We need a tread for the aluminium drive wheels of an indoor robot, 600 a year. Zero is the wheel's inner face.

The hub is 148 mm in diameter and 45 mm wide. A rib 164 mm in diameter runs round it from 7.5 to 37.5 mm, with 2 mm chamfers on its corners. The finished wheel must be 180 mm across and no wider than the hub.

Each wheel carries 2.5 kN, with knocks to 5 kN, and drives with up to 90 N m. It also scrubs on the spot when the robot turns. Floors are sealed concrete, dusty, with some oil. It should leave no black marks.

Oil, scrubbing and clean floors point to polyurethane rather than rubber. I take TPU of 92 Shore A, hard enough to carry 2.5 kN on a thin tread, and injection mould it straight round the primed hub, so there is no pressing or gluing afterwards.

The tread is 8 mm thick over the rib and fills the 7.5 mm beside it on both sides, down to the hub. Those shoulders lock it sideways. Drive is a light duty for the bond: 90 N m at the rib's 82 mm radius is 1.1 kN, over 15,500 mm² of rib face, or 0.07 MPa.

The outer edges are rounded by 6 mm, because a sharp edge would tear when the wheel scrubs. That leaves 33 mm of flat tread.

The part in build123d (millimetres):

```python
"""Tyre. Polyurethane (TPU) of 92 Shore A, moulded round the rib of the primed hub."""

import math
from build123d import *

WHEEL_R = 90
WHEEL_W = 45
HUB_R = 74
TYRE_EDGE = 6
TREAD, TYRE_SIDE = 8, 7.5


def broken(corners):
    """A profile whose corners (radius, z, chamfer) are chamfered."""
    out = []
    for k, (r, z, *size) in enumerate(corners):
        near = [corners[k - 1][:2], corners[(k + 1) % len(corners)][:2]] if size else []
        out += [(r + (a - r) * size[0] / math.dist((a, b), (r, z)), z + (b - z) * size[0] / math.dist((a, b), (r, z))) for a, b in near] or [(r, z)]
    return out


HUB_RIB = broken([(HUB_R, 0), (HUB_R, TYRE_SIDE), (WHEEL_R - TREAD, TYRE_SIDE, 2), (WHEEL_R - TREAD, WHEEL_W - TYRE_SIDE, 2), (HUB_R, WHEEL_W - TYRE_SIDE), (HUB_R, WHEEL_W)])

with BuildPart() as tyre:
    with BuildSketch(Plane.XZ) as section:
        Polygon((WHEEL_R, 0), (WHEEL_R, WHEEL_W), *HUB_RIB[::-1], align=None)
        fillet(section.vertices().group_by(Axis.X)[-1], TYRE_EDGE)
    revolve(axis=Axis.Z)

result = tyre.part
```
